We need the piece that fills the gap between a steel floor frame's foot and the concrete slab under it, so that the frame can be set level. Measure from the foot's inner end. The foot is 225 mm long and 112 mm wide, but its long edges are bent up, so only the middle 84 mm of its sole is flat. A 12 mm concrete screw passes through a 14 mm hole in the foot, on the centre line at 185 mm. The slab is drilled through that hole with everything in place. The nominal gap is 2 mm and varies with the slab. Allow 4 kN down on each foot, and damp concrete beneath. We use 800 a year.

The piece only has to carry pressure and survive on damp concrete, so it is a flat blank, laser-cut from stainless 304 and left uncoated. No paint can creep under the screw's load.

It is 225 mm long, like the foot, and 88 mm wide. That covers the whole 84 mm flat of the sole and stays 12 mm inside each edge of the foot. At 4 kN the pressure is about 4,000 / (225 x 88) = 0.2 MPa, which concrete carries easily.

The hole is 18 mm at 185 mm from the end. It leaves 3 mm all round the 12 mm screw, so the masonry drill does not touch the stainless sheet. Corners are rounded to 4 mm.

Thickness is 2 mm for the nominal gap. The same outline cut from thinner or thicker sheet levels a foot that stands high or low.

The part in CadQuery (millimetres):

```python
"""Foot shim."""

import cadquery as cq

FRAME_FOOT = (112, 225, 100)
FOOT_SHIM = 2  # thinner or thicker ones level the frame
FRAME_ANCHOR = (FRAME_FOOT[1] - 40, 0)

width, length, _ = FRAME_FOOT

result = (
    cq.Workplane("XY")
    .box(length, width - 24, FOOT_SHIM, centered=(False, True, False))
    .edges("|Z")
    .fillet(4)
    .cut(cq.Workplane("XY").center(*FRAME_ANCHOR).circle(18 / 2).extrude(FOOT_SHIM))
)
```
